- Six of these in each robot hold two flat plates above a turntable: four under a belt motor's plate, two under the bridge that steadies a cable tube.
- Both plates have their undersides 72 mm above the turntable's top face. The motor plate's holes are slots, 13.5 mm wide and 19.5 mm long.
- One M12 screw, class 10.9, passes down through plate and post into the turntable, and clamps them with about 55 kN.
- The belt pulls the motor plate sideways with up to 2 kN.
- Indoors, under a cover, with some dust.
- 600 a year.

A plain spacer does this job: the screw holds, and the post only has to be stiff, square and the right length. It is turned from S235 bar, 26 mm in diameter and 72 mm long, with a 13.5 mm clearance bore for the M12 screw.

The diameter follows from the clamping force. With 0.5 mm chamfers, the end faces keep π/4 x (25² - 13.5²) = 348 mm², and the motor plate's slots take another 6 x 13.5 = 81 mm² from the contact. So 55 kN presses with up to 55,000 / 267 = 206 MPa, still below the steel's yield, which is 225 in bar this thick. The wide ring also resists tipping under the belt's pull. Both ends are alike, so a post can't go in upside down. Blackening is enough under a cover and adds almost nothing to the length.

The model, in FreeCAD:

```python
"""Post."""

import FreeCAD as App
import Part
from FreeCAD import Vector

CLEAR = {3: 3.4, 4: 4.5, 5: 5.5, 6: 6.6, 8: 9, 10: 11, 12: 13.5, 16: 17.5}
POST_D, POST_H = 26, 72
CHAMFER = 0.5

bore = CLEAR[12] / 2

# Half a section (r, z) in the plane XZ, with the outer corners chamfered
corners = [
    (bore, 0),
    (POST_D / 2 - CHAMFER, 0),
    (POST_D / 2, CHAMFER),
    (POST_D / 2, POST_H - CHAMFER),
    (POST_D / 2 - CHAMFER, POST_H),
    (bore, POST_H),
]
points = [Vector(r, 0, z) for r, z in corners]
face = Part.Face(Part.makePolygon(points + points[:1]))

result = face.revolve(Vector(0, 0, 0), Vector(0, 0, 1), 360)
Part.show(result)
```
